Two of these keep a ball nut from turning while it runs up and down an aluminium housing. 144 are needed yearly. Distances are from the cylinder's axis.

- Each sits in a round-ended pocket of the nut's carrier, 50 mm long and 8 mm wide, with its floor at 34 mm. It must neither knock nor let grease leak past it there.
- It reaches into a keyway 8.5 mm wide, whose floor lies at 45 mm. The keyway is left as extruded, anodised, and may be up to 0.3 mm tight.
- The housing's bore has a 41 mm radius.
- Either slider alone must bear the full torque: 44 N m at peak, about 5 N m in normal holding.
- Speed up to 600 mm/s over 800 mm.
- Grease arrives through a 2 mm hole in the middle of the pocket's floor.

A plastic key can rub on anodised aluminium without scoring it. Acetal is stiff, takes grease well and mills quickly from strip.

The outline is 0.06 mm larger than the pocket, so the slider is pressed in and seals its own edges. In the keyway that leaves 0.44 mm of play, more than the extrusion's 0.3 mm. It stands 10.5 mm high, 0.5 mm short of the keyway's floor.

Peak torque puts 44,000/42.6 = 1,030 N on one flank. About 42 × 3.2 mm bears it, which is 7.7 MPa; normal holding gives about 1 MPa. Wear at full speed is still to be tested.

A 2 mm hole brings the grease through to the top, where a shallow slot across leads it to both flanks. The top edges are chamfered by 0.5 mm.

CAD program (CadQuery, mm):

```python
"""Slider. Its underside, z = 0, lies on the pocket's floor, 34 mm from the cylinder's axis; z points outward and x runs along the cylinder."""

import cadquery as cq

EDGE = 0.5  # lead-in chamfer
SLIDER_W = 8
SLIDER_L = 50
SLIDER_T = 10.5
SLIDER_GRIP = 0.06
FEED_D = 2
FEED_SLOT = 0.8

slider = (
    cq.Workplane("XY")
    .slot2D(SLIDER_L + SLIDER_GRIP, SLIDER_W + SLIDER_GRIP)
    .extrude(SLIDER_T)
    .faces(">Z")
    .edges()
    .chamfer(EDGE)
    # leads the grease to both flanks
    .faces(">Z")
    .workplane(origin=(0, 0, SLIDER_T))
    .hole(FEED_D)
    .faces(">Z")
    .workplane(origin=(0, 0, SLIDER_T))
    .rect(FEED_D + 1, 2 * SLIDER_W)
    .cutBlind(-FEED_SLOT)
)

result = slider
```
